- Holds the shaft between a mitre gear and a belt pulley in a robot's wrist, as a unit built on the bench. 3,000 a year.
- Datum: the gear's apex; distances run along the shaft toward the pulley.
- Housing: 60 mm bore, ending at a face at 70 mm with four M4 threads on a 70 mm circle. Beyond that face the pocket is 84 mm wide.
- Shaft: 25 mm seats for two 6005 bearings (25x47x12, dynamic rating 11.9 kN), and a 30 mm sleeve for a 30x42x7 shaft seal. The gear's body ends at 32 mm, and its 40 mm hub with the shim at 39.5 mm; the pulley's hub begins at 106 mm.
- Load: belt pull of 600 N at 119 mm, at 1,500 rpm.
- Grease on the gear's side must not reach the belt, either along the shaft or round the outside.
- Bearing life: 15,000 h.

The belt pulls well outside the housing, so the place of the rear bearing decides the design. If it sat at the housing face, centred at 70 mm, it would carry 600 x 73.5 / 24.5 = 1,800 N and last about 3,200 h. A neck 30 mm long moves its centre to 100 mm. The load drops to 600 x 73.5 / 54.5 = 809 N, and the life becomes (11,900 / 809)³ x 10⁶ / (60 x 1,500) = 35,000 h.

The neck is 56 mm across, which leaves 4.5 mm of wall round the bearing. Steel suits this thin wall, as it grows with the bearing's ring when warm. 42CrMo4 is turned, and the fits are ground.

Between the bearings a 42 mm bore takes the shaft seal. The seal's rubber is up to 0.3 mm larger than the bore, and a sharp edge at 51.5 mm, where the bore starts, could shave it as it is pressed in and open a way for grease. So the bore starts with a lead-in 1 mm long at 20 degrees. Its mouth is 42.7 mm wide, which takes in the rubber and leaves the front bearing a shoulder of 2.1 mm. An O-ring groove outside, at 62 mm, closes the housing bore. The 82 mm flange has countersunk holes, so the screw heads lie flush in the pocket.

CAD program (build123d, mm):

```python
"""Long cartridge."""

import math
from typing import NamedTuple
from build123d import *

X, Y, Z = Vector(1, 0, 0), Vector(0, 1, 0), Vector(0, 0, 1)
PRESS = 0.01
LEAD_IN = 0.5
RING_GRIP = 0.015
PITCH = {3: 0.5, 4: 0.7, 5: 0.8, 6: 1, 8: 1.25, 10: 1.5, 12: 1.75, 16: 2, 20: 2.5, 22: 1.5, 24: 3}  # M22 is a fine thread
NOTCH = (6, 2, 3)
BELT_FLOOR = 70
MITRE_HUB = 39
CARTRIDGE_D, CARTRIDGE_FLANGE, CARTRIDGE_NOSE, CARTRIDGE_CIRCLE, CARTRIDGE_BEARING = 60, (82, 6), 36, 70, (25, 47, 12)
SHIM = (25, 35, 0.5)
SEAL_SLEEVE = (25, 30, 12.5)
SHAFT_SEAL = (30, 42, 7)
SEAL_LEAD_IN = (1, 20)  # Length and angle of the cone that leads the shaft seal into its bore
CORD = 2
CHEEK_BELTS = (78, 108)
CARTRIDGE_NECK = (56, CHEEK_BELTS[1] - CHEEK_BELTS[0])


class Holes(NamedTuple):
    """A pattern of holes: mouths, the way in, diameter and depth. Kinds: drill, tap, tap through, ream, flat, sunk, notch."""

    at: list
    way: Vector
    d: float
    depth: float
    kind: str = "drill"
    fine: float = 0

    @property
    def pitch(self):
        return self.fine or PITCH.get(self.d, 0)


def frame(origin, z, x=None):
    z = Vector(z)
    return Plane(Vector(origin), x_dir=x or (Y if abs(z.X) > 0.999 else X - z * z.X), z_dir=z)


def polar(r, angle, about=(0, 0)):
    return about[0] + r * math.cos(math.radians(angle)), about[1] + r * math.sin(math.radians(angle))


def circle_of(plane, d, count, height=0, angles=None):
    angles = angles or [(k + 0.5) * 360 / count for k in range(count)]
    return [plane.from_local_coords((*polar(d / 2, a), height)) for a in angles]


def outline(points, plane=Plane.XY):
    """A face through (u, v) corners; (u, v, r) rounds that corner."""
    face = Face(Wire.make_polygon([p[:2] for p in points]))
    for u, v, r in (p for p in points if len(p) == 3):
        face = face.fillet_2d(r, [face.vertices().sort_by_distance((u, v, 0))[0]])
    return plane * face


def spin(profile, plane=Plane.XY, mode=Mode.ADD):
    """Revolves (radius, height) corners about the plane's normal."""
    section = outline(profile, Plane(plane.origin, x_dir=plane.x_dir, z_dir=-plane.y_dir))
    return revolve(section, Axis(plane.origin, plane.z_dir), mode=mode)


def rod(d, start, end, plane=Plane.XY, mode=Mode.ADD):
    return add(Solid.make_cylinder(d / 2, abs(end - start), plane.offset(min(start, end))), mode=mode)


def oblong(w, h, r=0, at=(0, 0)):
    return [(at[0] + i * w / 2, at[1] + j * h / 2, r)[: 3 if r else 2] for i, j in ((1, 1), (-1, 1), (-1, -1), (1, -1))]


def seat(plane, d, depth):
    """Cuts a bore with its lead-in; the plane lies in its mouth and looks in."""
    spin([(0, 0), (d / 2 + LEAD_IN, 0), (d / 2, LEAD_IN), (d / 2, depth), (0, depth)], plane, Mode.SUBTRACT)


def drilled_depth(holes):
    return holes.depth + {"tap": 3 * holes.pitch, "ream": 2}.get(holes.kind, 0)


def drill(*patterns):
    cutters = []
    for holes in patterns:
        r, depth = holes.d / 2, drilled_depth(holes)
        profile = [(0, 0), (r, 0), (r, depth), (0, depth)]
        if holes.kind == "tap":
            core = r - holes.pitch / 2
            profile = [(0, 0), (r, 0), (r, holes.depth), (core, holes.depth), (core, depth), (0, depth + 0.36 * core)]
        if holes.kind == "sunk":
            profile = [(0, 0), (2.05 * r, 0), (r, 1.05 * r), (r, depth), (0, depth)]
        if holes.kind == "notch":
            profile = [(0, 0), (NOTCH[0] / 2, 0), (r, NOTCH[0] / 2 - r), (r, depth), (0, depth)]
        cutter = Solid.revolve(outline(profile, Plane.XZ), 360, Axis.Z)
        cutters += [frame(p, holes.way).location * cutter for p in holes.at]
    add(cutters, mode=Mode.SUBTRACT)


def ring(bore, d, start, end):
    with BuildPart() as part:
        spin(oblong((d - bore) / 2, end - start, at=((d + bore) / 4, (start + end) / 2)))
    return part.part


def gland(d, middle):
    """Floor, start and end of the groove for an O-ring that seals in a bore."""
    return d - 1.6 * CORD, middle - 0.7 * CORD, middle + 0.7 * CORD


FRONT_BEARING_AT = MITRE_HUB + SHIM[2]
SLEEVE_AT = FRONT_BEARING_AT + CARTRIDGE_BEARING[2]
REAR_BEARING_AT = SLEEVE_AT + SEAL_SLEEVE[2]
CARTRIDGE_END = REAR_BEARING_AT + CARTRIDGE_BEARING[2]
CARTRIDGE_RING_AT = 62


def cartridge_holes(flange):
    return Holes(circle_of(Plane.XY, CARTRIDGE_CIRCLE, 4, flange + CARTRIDGE_FLANGE[1]), -Z, 4.5, CARTRIDGE_FLANGE[1], "sunk")


flange = BELT_FLOOR
neck = CARTRIDGE_NECK[1]

r, waist, (d, t), bore = (CARTRIDGE_D + PRESS) / 2, SHAFT_SEAL[1] / 2, CARTRIDGE_FLANGE, CARTRIDGE_BEARING[1] - RING_GRIP
with BuildPart() as part:
    spin([(waist, CARTRIDGE_NOSE), (r - 1, CARTRIDGE_NOSE), (r, CARTRIDGE_NOSE + 2.5), (r, flange), (d / 2, flange), (d / 2, flange + t), (waist, flange + t)])
    if neck:
        add(ring(2 * waist, CARTRIDGE_NECK[0], flange + t, CARTRIDGE_END + neck))
    seat(Plane.XY.offset(CARTRIDGE_NOSE), bore, SLEEVE_AT - CARTRIDGE_NOSE)
    length, angle = SEAL_LEAD_IN
    spin([(0, SLEEVE_AT), (waist + length * math.tan(math.radians(angle)), SLEEVE_AT), (waist, SLEEVE_AT + length), (0, SLEEVE_AT + length)], mode=Mode.SUBTRACT)
    seat(frame(Z * (CARTRIDGE_END + neck), -Z), bore, CARTRIDGE_BEARING[2])
    if flange + t > CARTRIDGE_END:
        rod(CARTRIDGE_D - 8, CARTRIDGE_END, flange + t, mode=Mode.SUBTRACT)
    floor, start, end = gland(CARTRIDGE_D, CARTRIDGE_RING_AT)
    add(ring(floor, d, start, end), mode=Mode.SUBTRACT)
    drill(cartridge_holes(flange))

result = part.part
```
